A servo motor's rotor must be balanced, but its magnets and sintered cores should not be drilled. Give it a ring at each end that can be. That makes 10,000 rings a year.

The shaft's seat is 25.03 across. The ring lies flat against the end of a core and its magnets, which measure 52.6 over their crowns. A glass tape, 0.2 thick, is wound over the magnets, runs 2 mm on to the ring and is bonded there.

The stator's plastic end caps have a bore of 54.4. At the rear there are 7 mm between the magnets and the brake's hub. At the front the shaft's shoulder can be set to suit the ring.

Speed is 2,700 rpm, and the rotor weighs about 1.7 kg.

The ring touches the magnets' ends, so it must not be magnetic, or it would lead their flux from pole to pole past the stator. Brass C360 is not magnetic, is dense, and drills cleanly. It is turned from hollow bar and parted off.

The outside is 52.6, level with the magnets' crowns, so the tape runs on to it without a step. With the tape on, 0.7 remains to the end caps.

A thickness of 4 gives the tape its 2 mm and leaves 3 free before the brake's hub. It also gives depth to drill: one 4 mm hole, 3 deep at radius 20, takes out 0.32 g, which corrects 6.4 g mm.

The bore is 25.00, a press fit of 0.03 on the shaft. All edges have 0.5 chamfers, which lead the ring on and spare the tape a sharp corner.

CAD program (build123d, mm):

```python
"""Balance ring."""

from build123d import *

LEAD_IN = 0.5
CORE_D, CORE_BORE = 46.6, 25
MAGNET_T = 3
ROTOR_D, BALANCE_T = CORE_D + 2 * MAGNET_T, 4


def annulus(outside, bore, z=0):
    with BuildSketch(Plane.XY.offset(z)) as ring:
        Circle(outside / 2)
        if bore:
            Circle(bore / 2, mode=Mode.SUBTRACT)
    return ring.sketch


with BuildPart() as ring:
    extrude(annulus(ROTOR_D, CORE_BORE), BALANCE_T)
    chamfer(ring.edges().filter_by(GeomType.CIRCLE), LEAD_IN)

result = ring.part
```
